- Holds the control receiver's T-shaped aerial crosswise behind a quadcopter's tail, clear of the metal plates.
- Datum: midplane, the line through the two tail posts, and the lower plate's top face.
- Posts: 10 mm either side, 5.5 mm across for their lowest 5.5 mm, then waisted to 4.4 mm. The upper plate goes on later.
- Aerial axis: 9 mm behind the posts and 8 mm up. Its feed block is 6 mm thick and reaches 9 mm either side of the middle; beyond that the rod is 3.6 mm thick out to 22 mm, then thinner.
- The lower plate ends 3.5 mm behind the posts.
- Room: a transmitter board ends 6.5 mm ahead of the posts, and another holder begins 20 mm up.
- The aerial weighs 3.4 g and sees 7 g in flight. It must give in a crash and be replaceable by hand.
- Number a year: 3,000.

The aerial should snap in and give way in a crash, so the holder is one TPU moulding without screws. Two collars with 5.2 mm bores are pushed over the posts and grip their 5.5 mm lower ends. A bridge joins them, and the whole piece is 12.8 mm high.

From the collars, two wings reach back and out to 21 mm either side. Behind the plate their underside is raised 4.5 mm. Each wing end has a 3.3 mm bore that grips the 3.6 mm rod. A 2.5 mm slit opens each bore downward and flares at the bottom, so the aerial is pressed in from below with a thumb.

The wings' inner faces are 8.8 mm from the middle, 0.2 mm tighter than the feed block on each side, which keeps the aerial from sliding sideways. Each wing also has a 3 mm eye.

CAD program (CadQuery, mm):

```python
"""Aerial holder. Two collars on the tail standoffs, and two wings whose slit ends clip the T aerial and close on its feed block.

The origin is the quadcopter's, not the brief's datum: x = 0 is the midplane, the posts stand at y = 76.5 with +y to the rear, and the lower plate's top face is z = 9.5."""

import cadquery as cq

ARM_Z = 9.5
TAIL_POST = (10, 76.5)
POST_D = 5.5
COLLAR_OD = 9.4
COLLAR_GRIP = 0.3
AERIAL_AT = (85.5, 17.5)
AERIAL_HALF = 21
AERIAL_ROOT = 3.6
AERIAL_TOP, AERIAL_BLOCK, AERIAL_JAW, AERIAL_GRIP, AERIAL_MOUTH = 22.3, 9, 4.8, 0.3, 2.5
WING_EYE, WING_EYE_D = (15.6, 80.5), 3


def both_sides(half):
    """The corners of one side, closed by their mirror image in x."""
    return half + [(-x, y) for x, y in half[::-1]]


def pair(x, y):
    return [(x, y), (-x, y)]


(y, z), inner = AERIAL_AT, AERIAL_BLOCK - 0.2
height = AERIAL_TOP - ARM_Z
base = cq.Workplane("XY", origin=(0, 0, ARM_Z))

# the wings and the bar between them, seen from above
holder = (
    base.polyline(both_sides([
        (14.4, 75.5),
        (AERIAL_HALF, 81.5),
        (AERIAL_HALF, y + AERIAL_JAW + 0.2),
        (inner, y + AERIAL_JAW + 0.2),
        (inner, 80.5),
        (4, 78),
    ]))
    .close()
    .extrude(height)
)
holder = holder.edges("|Z").edges(">>Y[2]").fillet(1)
holder = holder.edges("|Z").edges(">Y or >X or <X or >>Y[1]").fillet(1.5)

# collars and wing eyes
holder = holder.union(base.pushPoints(pair(*TAIL_POST)).circle(COLLAR_OD / 2 - 0.3).extrude(height))
holder = holder.cut(base.pushPoints(pair(*WING_EYE)).circle(WING_EYE_D / 2).extrude(height))

# side profile: the wings rise clear of the plate towards the rear
profile = (
    cq.Workplane("YZ")
    .polyline([
        (70, ARM_Z),
        (80, ARM_Z),
        (82, z - 3.5),
        (y + AERIAL_JAW, z - 3.5),
        (y + AERIAL_JAW, AERIAL_TOP),
        (70, AERIAL_TOP),
    ])
    .close()
    .extrude(30, both=True)
)
profile = profile.edges("|X").edges(">Y and >Z").fillet(3.5)
profile = profile.edges("|X").edges(">>Z[1]").fillet(1)
holder = holder.intersect(profile)

# post bores
holder = holder.cut(base.pushPoints(pair(*TAIL_POST)).circle((POST_D - COLLAR_GRIP) / 2).extrude(AERIAL_TOP))

# aerial seat and its flared mouth
clip = cq.Workplane("YZ", origin=(0, y, z))
seat = clip.circle((AERIAL_ROOT - AERIAL_GRIP) / 2).extrude(30, both=True)
mouth = (
    clip.polyline(both_sides([(AERIAL_MOUTH / 2 + 1, -4), (AERIAL_MOUTH / 2, -2), (AERIAL_MOUTH / 2, 0)]))
    .close()
    .extrude(30, both=True)
)
holder = holder.cut(seat.union(mouth))

result = holder
```
